- Joins the ends of the cage bars in a two-pole induction rotor, so that current flows from bar to bar. One sits at each end: 400 a year.
- Bars: 17, copper, 4 mm in diameter, evenly spaced 19 mm from the axis. They stand 8 mm out of the rotor core.
- One face lies on the core, which is 44.4 mm across. A steel balance ring, 42 mm across, lies against the other, 8 mm away.
- The shaft inside is 26.04 mm and must not be touched; the bars in the core do the centring.
- The rotor passes a 45 mm stator bore at assembly.
- In a two-pole cage of 17 bars the current here is 1 / (2 sin(180°/17)) = 2.7 times that of one bar.
- It turns at 25,000 rpm, in dry, hot air.

This is a conductor first, so it is ETP copper like the bars, sawn from stock, turned and drilled.

The section is 8 x 8 mm, from 28 to 44 mm in diameter. That is 64 mm² against 12.6 mm² in a bar. With 2.7 times the current, the ring runs at about half the bars' current density and adds little heat.

The 28 mm bore clears the shaft by 1 mm. The 44 mm outside stays just inside the core, so the ring cannot catch in the stator.

Seventeen 4.1 mm holes go right through. They leave 0.05 mm round each bar for silver braze to creep in, over the full 8 mm.

Spin pulls round the ring with 8930 x (2618 x 0.018)² = 20 MPa. Across a hole counted as empty, 31 mm² is left and the pull is about 41 MPa. Brazing softens copper, which leaves little in hand, so an overspeed test has to prove it.

The model, in build123d:

```python
"""End ring."""

from build123d import *

BARS = 17
BAR_HOLE = 4.1
BAR_R = 19
RING_T, RING_ID, RING_OD = 8, 28, 44


def half_section(*corners):
    """The sketch of a turned shape from its (diameter, z) corners."""
    with BuildSketch(Plane.XZ) as section:
        Polygon(*[(d / 2, z) for d, z in corners], align=None)
    return section.sketch


def ring(inner, outer, z, length, mode=Mode.ADD):
    revolve(half_section((inner, z), (outer, z), (outer, z + length), (inner, z + length)), Axis.Z, mode=mode)


with BuildPart() as end_ring:
    ring(RING_ID, RING_OD, 0, RING_T)
    with PolarLocations(BAR_R, BARS):
        Hole(BAR_HOLE / 2)

result = end_ring.part
```
